Job: the front cover of a toy robot's left thigh, closed round the bar that carries the leg. The bar takes the handling loads; the cover rides with it, rocking ±4.8° about the hip.

Measure x from the leg's middle (outboard positive), y from the joint with the rear cover, z from the floor. The hip axis is at z 131. The bar is 13 mm wide, centred on y 0. Its inner face is at x −8.5. Its outer edge is at x 3.8 at z 92 and x 6 from z 122 to 135, then slopes back to x −5 at z 154. A 9.6 mm hub on the hip axis runs inboard from the bar.

The body's side stands at x −11.5 at z 131, −10 at z 138 and −6 at z 143. The cover spans z 88 to 147.5, with its lower end 0.6 mm above the shin's scooped top and hidden by the knee pad. Two 2.3 × 8 mm tapping screws come from the rear cover. Indoor toy, 100,000 a year.

As the bar carries the leg, this can be a light shell: ABS, injection moulded, 1.2 mm thick and up to 20 mm deep in front. It has 1.5° of draft and leaves the mould forward.

It must not rattle or turn on the bar, so the rim's notches fit the bar with 0.1 mm of play at its front edge. The lower notch sits near z 90 and the upper one above the hip, so two places far apart hold the shell in line. A half-round notch clears the hub by 0.15 mm. The upper notch is open inboard and at the top, because the bar runs on there toward its drive.

The inner side draws in from x −10.8 at z 129 to −6.2 at z 141, which keeps it off the widening body. Two screw bosses stand outboard of the bar, at z 96 and 139.5, and reach 1 mm past the joint to centre the rear cover. A panel sunk by 0.25 mm breaks up the plain front.

CAD program (build123d, mm):

```python
"""Left thigh front."""

import math
from bisect import bisect
from functools import cache
from itertools import accumulate
from build123d import *

EX, EY, EZ = Vector(1, 0, 0), Vector(0, 1, 0), Vector(0, 0, 1)
FRONT, BACK = (EX, EZ, -EY), (EX, EZ, EY)
WALL = 1.2
END_WALL = 2.6  # for thickened ends; this cover has none
DRAFT = 1.5  # shells
RIB_DRAFT = 0.7  # ribs and windows
BOSS_DRAFT = 1.2
BORE_DRAFT = 0.6
GROOVE_DEEP = 0.25
RECESS = 0.25  # sunk panels
FAR = 70  # past any skin
LOFT_STEP = 3.5
PILOT_D, PILOT_DEEP, PILOT_MOST, BOSS_D = 1.9, 7.6, 18, 4.6
TUBE_D, WELL_D, CLEAR_D, SEAT = 6.9, 4.9, 2.6, 1.6
SPIGOT_D, SPIGOT_DEEP = 4.9, 1
LEG_X, HIP_Z, ANKLE_Z = 29, 131, 31
LINK_Y = 18  # the levelling link lies so far behind the leg bar
THIGH = ((88, -10.5, 10.5, 8, 12, 3.5), (92, -11, 12, 14.5, 19, 3.5), (99, -11, 12.5, 17, 24, 3.6), (114, -11, 13, 18, 26, 3.6),
         (129, -10.8, 13.5, 20, 25, 3.5), (136, -9.6, 13.5, 19.5, 23, 3.3), (141, -6.2, 13, 17, 19, 3), (145, 0, 12, 12, 14, 2.8),
         (147.5, 4.5, 10.5, 7, 8, 2.6))
THIGH_PANEL = ((-7, 100), (9, 100), (9, 129, 6), (-7, 129, 6))
THIGH_SCREWS = ((7.9, 96), (7.6, 139.5))
ANKLE_LUGS = ((0, 8.7, 4.4), (LINK_Y, 5.2, 3.3))
BAR_X = 20.5
BAR_T = 3.5
BAR_W = 13
LINK_T = 3.2
FLANGES = ((ANKLE_Z - 2, 7.5), (76, 12), (100, 12.5), (122, 14.5), (135, 14.5), (154, BAR_T))
LINK_SHAFT = (3, 57)
HUB_D = 9.6


def point(frame, a, b, c):
    return frame[0] * a + frame[1] * b + frame[2] * c


def rect(a0, a1, b0, b1, r=0):
    return (a0, b0, r), (a1, b0, r), (a1, b1, r), (a0, b1, r)


def loop(frame, outline, c, grow=0):
    """A wire round corners (a, b, radius) at height c, grown outward by grow."""
    corners = [Vector(p[0], p[1]) for p in outline]
    turn = math.copysign(1, sum(p.cross(q).Z for p, q in zip(corners, corners[1:] + corners[:1])))
    runs = []
    for k, p in enumerate(corners):
        into, on = (p - corners[k - 1]).normalized(), (corners[(k + 1) % len(corners)] - p).normalized()
        bend = math.atan2(into.cross(on).Z, into.dot(on))
        out = (into + on).normalized().cross(EZ) * turn
        p += out * (grow / math.cos(bend / 2))
        r = outline[k][2] if len(outline[k]) > 2 else 0
        if r:
            r = max(r + grow * turn * math.copysign(1, bend), 0.2)
            reach = r * abs(math.tan(bend / 2))
            run = [p - into * reach, p + (on - into).normalized() * (r / math.cos(bend / 2) - r), p + on * reach]
        else:
            run = [p]
        runs.append([point(frame, q.X, q.Y, c) for q in run])
    edges = []
    for run, after in zip(runs, runs[1:] + runs[:1]):
        edges += [Edge.make_three_point_arc(*run)] if len(run) > 1 else []
        edges.append(Edge.make_line(run[-1], after[0]))
    return Wire(edges)


def prism(frame, outline, c0, c1, draft=0, grow=0):
    """The outline at c0, extruded to c1; it narrows on the way by the draft, or widens if that is negative."""
    if not draft:
        return Solid.extrude(Face(loop(frame, outline, c0, grow)), frame[2] * (c1 - c0))
    taper = abs(c1 - c0) * math.tan(math.radians(draft))
    return Solid.make_loft([loop(frame, outline, c0, grow), loop(frame, outline, c1, grow - taper)], ruled=True)


def post(frame, a, b, d, c0, c1, draft=0):
    """A round post, d across at c0, drafted like a prism."""
    base, long = Plane(point(frame, a, b, c0), x_dir=frame[0] * 0.8 + frame[1] * 0.6, z_dir=frame[2] * (c1 - c0)), abs(c1 - c0)
    return Solid.make_cone(d / 2, d / 2 - long * math.tan(math.radians(draft)), long, base) if draft else Solid.make_cylinder(d / 2, long, base)


def turned(origin, axis, profile, start, angle=360):
    """A profile of (radius, length) drawn toward start, and revolved about the axis."""
    return Solid.revolve(Face(Wire.make_polygon([Vector(origin) + start * r + axis * s for r, s, *_ in profile])), angle, Axis(origin, axis))


def slab(frame, c0=0, c1=FAR):
    return prism(frame, rect(-300, 300, -300, 300), c0, c1)


def trimmed(shapes, tool):
    return [s for shape in shapes for s in Compound([shape]).cut(tool).solids()]


def common(shapes, tool):
    return [s for shape in shapes for s in (shape & tool).solids()]


@cache
def slopes(rows):
    rates = [[(q - p) / (b[0] - a[0]) for p, q in zip(a, b)] for a, b in zip(rows, rows[1:])]
    return [rates[0], *([2 * p * q / (p + q) if p * q > 0 else 0 for p, q in zip(a, b)] for a, b in zip(rates, rates[1:])), rates[-1]]


def row_at(rows, b):
    """The sizes at b, on curves through the rows that never overshoot them."""
    b = min(max(b, rows[0][0]), rows[-1][0])
    k = min(bisect([r[0] for r in rows], b), len(rows) - 1) - 1
    h = rows[k + 1][0] - rows[k][0]
    t = (b - rows[k][0]) / h
    return [(1 + 2 * t) * (1 - t) ** 2 * p + t * (1 - t) ** 2 * h * u + t * t * (3 - 2 * t) * q + t * t * (t - 1) * h * v
            for p, q, u, v in zip(rows[k], rows[k + 1], *slopes(rows)[k:k + 2])][1:]


def sunk_row(rows, b, sink, gives):
    """The sizes at b of a surface that lies sink under the skin; gives: how much of it each size takes."""
    near = [(row_at(rows, b + sink * math.sin(t)), sink * math.cos(t)) for t in (k * math.pi / 16 for k in range(-8, 9))]
    return [(max if g * sink > 0 else min)(r[i] + g * deep for r, deep in near) if g else near[8][0][i] for i, g in enumerate(gives)]


def arch(middle, half, high, n, lean, until=math.pi):
    """Points at even steps over a superellipse that stands on c = -1 and leans in by the draft."""
    fine = []
    for t in (until * k / 240 for k in range(241)):
        rise = abs(math.sin(t)) ** (2 / n) if abs(math.sin(t)) > 1e-9 else 0
        fine.append(Vector(middle + (half - min(lean * high, half / 2) * rise) * math.copysign(abs(math.cos(t)) ** (2 / n), math.cos(t)),
                           (high + 1) * rise - 1))
    run = [0, *accumulate((q - p).length for p, q in zip(fine, fine[1:]))]
    spots = [(bisect(run, s := run[-1] * k / 14) - 1, s) for k in range(1, 14)]
    points = [fine[0], *(fine[i] + (fine[i + 1] - fine[i]) * ((s - run[i]) / (run[i + 1] - run[i])) for i, s in spots), fine[-1]]
    last = Vector(-lean, -1) if until == math.pi else fine[-1] - fine[-2]
    return points, [way.normalized() * (run[-1] / 14) for way in (Vector(-lean, 1), last)]


def round_section(a0, a1, high, n, lean):
    return [arch((a0 + a1) / 2, (a1 - a0) / 2, high, n, lean)]


def faced_section(a0, a1, high, crease, n, lean):
    """Round, but for a flat face at a0 that ends in a crease."""
    until = math.pi - math.asin((crease / high) ** (n / 2))
    half = (a1 - a0) / (1 + abs(math.cos(until)) ** (2 / n))
    points, ways = arch(a1 - half, half, high, n, lean, until)
    return [(points, ways), ([points[-1], Vector(points[-1].X - lean * crease, -1)], None)]


def facet_section(base, shoulder, shoulder_high, top, high, lean):
    """A flat top, two slopes and two sides."""
    corners = [Vector(base + 0.2, -4), Vector(shoulder, shoulder_high), Vector(top, high)]
    corners += [Vector(-p.X, p.Y) for p in reversed(corners)]
    return [([p, q], None) for p, q in zip(corners, corners[1:])]


GIVES = {round_section: (1, -1, -1, 0), faced_section: (1, -1, -1, -0.6, 0), facet_section: (-1, -1, -0.35, -0.55, -1)}


@cache
def sculpt(rows, frame_key, sink, section, step):
    frame, gives = [Vector(v) for v in frame_key], GIVES[section]
    first, last = rows[0][0] + sink, rows[-1][0] - sink
    fine = [(b := first + (last - first) * k / 160, *sunk_row(rows, b, sink, gives)) for k in range(161)]
    run = [0, *accumulate(math.hypot(q[0] - p[0], max(abs(v - u) for u, v in zip(p[1:], q[1:]))) for p, q in zip(fine, fine[1:]))]
    count, wires = min(max(round(run[-1] / step), 12), 40), []
    for k in range(count + 1):
        i = min(bisect(run, s := run[-1] * k / count), 160) - 1
        b = fine[i][0] + (fine[i + 1][0] - fine[i][0]) * (s - run[i]) / (run[i + 1] - run[i])
        steep = min(max(math.hypot(1, (fine[i + 1][j] - fine[i][j]) / (fine[i + 1][0] - fine[i][0])) for j in (1, 2)), 2.5)
        tilt = math.tan(math.radians(1)) * (1 - 2 * k / count)  # drafts both ends
        place = lambda p, at=b: point(frame, p.X, at + tilt * p.Y, p.Y)
        runs = section(*sunk_row(rows, b, sink, gives), math.tan(math.radians(DRAFT)) * steep)
        edges = [Edge.make_spline([place(p) for p in points], [place(w, 0) for w in ways], parameters=list(range(len(points))), scale=False)
                 if ways else Edge.make_line(*map(place, points)) for points, ways in runs]
        wires.append(Wire([*edges, Edge.make_line(place(runs[-1][0][-1]), place(runs[0][0][0]))]))
    return Solid.make_loft(wires)


class Skin:
    """One side of a sculpted body, lofted through its rows."""

    def __init__(self, rows, frame, section=round_section, step=LOFT_STEP):
        self.rows, self.frame, self.section, self.step = rows, frame, section, step

    def under(self, sink):
        """All that lies sink or more under the skin; it reaches a little past the parting."""
        return sculpt(self.rows, tuple(tuple(v) for v in self.frame), sink, self.section, self.step)

    def solid(self, sink=0):
        return trimmed([self.under(sink)], slab(self.frame, -9, 0))[0]

    def height(self, a, b):
        if self.section is facet_section:
            _, shoulder, shoulder_high, top, high = row_at(self.rows, b)
            return high - (high - shoulder_high) * max(abs(a) - top, 0) / (shoulder - top)
        points = [p for run, _ in self.section(*row_at(self.rows, b), math.tan(math.radians(DRAFT))) for p in run]
        return next((p.Y + (q.Y - p.Y) * (a - p.X) / (q.X - p.X) for p, q in zip(points, points[1:]) if q.X < a <= p.X), 0)

    def raised(self, outlines, high, draft=0):
        return common([prism(self.frame, outline, 0, FAR, draft, 0.4 * draft) for outline in outlines], self.under(-high))

    def sunk(self, outlines, deep=GROOVE_DEEP):
        return trimmed([prism(self.frame, outline, -0.5, FAR) for outline in outlines], self.under(deep))

    def inside(self, shapes, sink=WALL / 2):
        """Bosses and ribs, ended in the middle of the wall."""
        return trimmed(shapes, slab(self.frame, 0, 2 * FAR).cut(self.under(sink)))

    def ball(self, a, b, r, lift):
        """A ball whose middle lies lift above the skin."""
        normal = Vector(self.height(a - 1, b) - self.height(a + 1, b), self.height(a, b - 1) - self.height(a, b + 1), 2).normalized()
        middle = Vector(a, b, self.height(a, b)) + normal * lift
        return Solid.make_sphere(r, Plane(point(self.frame, *middle), x_dir=point(self.frame, *-normal), z_dir=point(self.frame, *normal.cross(EY))))

    def sites(self, places):
        """(a, b, c) of screw joints: c is where the boss that takes the thread ends."""
        low = lambda a, b: min(self.height(a + u, b + v) for u, v in ((2, 0), (-2, 0), (0, 2), (0, -2)))
        return tuple((a, b, math.floor(low(a, b) - PILOT_DEEP - 1.6)) for a, b in places)

    def long_pilots(self, sites):
        """Pilot holes that core long bosses up to the wall, or as far as a core pin stands."""
        return [pilots(self.frame, [(a, b, c)], min(self.sites([(a, b)])[0][2] + PILOT_DEEP - c, PILOT_MOST))[0] for a, b, c in sites]


def front_and_back(rows, step=LOFT_STEP):
    return (Skin(tuple((b, a0, a1, h, n) for b, a0, a1, h, _, n in rows), FRONT, step=step),
            Skin(tuple((b, a0, a1, h, n) for b, a0, a1, _, h, n in rows), BACK, step=step))


def bosses(frame, sites, to=FAR):
    return [post(frame, a, b, BOSS_D, c, to, -BOSS_DRAFT) for a, b, c in sites]


def pilots(frame, sites, deep=PILOT_DEEP, d=PILOT_D):
    r = d / 2
    profile = [(0, -1), (r + 0.3, -1), (r + 0.3, 0), (r, 0.3), (r - deep * math.tan(math.radians(BORE_DRAFT)), deep), (0, deep)]
    return [turned(point(frame, a, b, c), frame[2], profile, frame[0]) for a, b, c in sites]


def tubes(frame, sites, to=-FAR):
    """In the other half: the tubes that meet those bosses."""
    return [post(frame, a, b, TUBE_D, c + SPIGOT_DEEP, to, -1) for a, b, c in sites]


def wells(frame, sites):
    return [post(frame, a, b, WELL_D, c - SEAT, -FAR, -1) for a, b, c in sites]


def spigots(frame, sites):
    """The recess that centres each boss, and the hole for its screw."""
    profile = [(0, -SEAT - 1), (CLEAR_D / 2, -SEAT - 1), (CLEAR_D / 2, 0), (SPIGOT_D / 2 - 0.05, 0), (SPIGOT_D / 2 + 0.15, SPIGOT_DEEP + 0.2),
               (0, SPIGOT_DEEP + 0.2)]
    return [turned(point(frame, a, b, c), frame[2], profile, frame[0]) for a, b, c in sites]


def flange_depth(z):
    return next(d0 + (d1 - d0) * (z - z0) / (z1 - z0) for (z0, d0), (z1, d1) in zip(FLANGES, FLANGES[1:]) if z <= z1)


def hollow(skin, ends):
    """The room inside a half shell; the walls at the heights in ends are END_WALL thick."""
    room = skin.under(WALL)
    for z in ends:
        room = room.cut(prism(skin.frame, rect(-FAR, FAR, z - END_WALL, z + END_WALL), -2, 30, -1))
    return room


def closed_half(blank, skin, sites, notches, ends=()):
    """A front half hollowed and given its bosses, or a back half with its screw wells."""
    with BuildPart() as half:
        add(blank)
        add(hollow(skin, ends), mode=Mode.SUBTRACT)
        if skin.frame is FRONT:
            add(skin.inside(bosses(FRONT, sites), WALL - 0.4))
            add([*skin.long_pilots(sites), *notches], mode=Mode.SUBTRACT)
        else:
            add(skin.inside(tubes(FRONT, sites)))
            add([*wells(FRONT, sites), *notches], mode=Mode.SUBTRACT)
            add(spigots(FRONT, sites), mode=Mode.SUBTRACT)
    return half.part


THIGH_SKINS = front_and_back(THIGH)
THIGH_SITES = tuple((x, z, -SPIGOT_DEEP) for x, z in THIGH_SCREWS)
BAR_IN = BAR_X - LEG_X
LINK_IN = 0.2 - ANKLE_LUGS[1][1]


def thigh_notches(frame):
    """Ways for the leg bar and its hub and, behind them, for the levelling link and its shaft."""
    fork = [(-14, HIP_Z + 2), (BAR_IN + FLANGES[-2][1] + 0.15, HIP_Z + 2), *((BAR_IN + deep + 0.15, z) for z, deep in FLANGES[-2:]), (-14, FLANGES[-1][0])]
    notches = [prism(frame, rect(BAR_IN - 0.1, BAR_IN + flange_depth(THIGH[1][0]) + 0.1, 85, 95), BAR_W / 2 + 0.1, -1, -RIB_DRAFT),
               prism(frame, fork, BAR_W / 2 + 0.1, -1, -RIB_DRAFT),
               turned((0, 0, HIP_Z), EX, [(0, -14.1), (HUB_D / 2 + 0.15, -14), (HUB_D / 2 + 0.15, BAR_IN), (0, BAR_IN + 0.1)], -frame[2])]
    if frame is BACK:
        notches += [prism(frame, rect(LINK_IN - 0.4, LINK_IN + LINK_T + 0.4, 85, 98.5), LINK_Y + 7, -1, -RIB_DRAFT),
                    prism(frame, rect(-14, LINK_IN - 0.5, HIP_Z - 3.4, HIP_Z + 3.4), LINK_Y + LINK_SHAFT[0] / 2 + 0.5, -1, -RIB_DRAFT)]
    return notches


@cache
def make_left_thigh_front():
    skin = THIGH_SKINS[0]
    with BuildPart() as blank:
        add(skin.solid())
        add(skin.sunk([THIGH_PANEL], RECESS), mode=Mode.SUBTRACT)
    return closed_half(blank.part, skin, THIGH_SITES, thigh_notches(FRONT))


result = make_left_thigh_front()
```
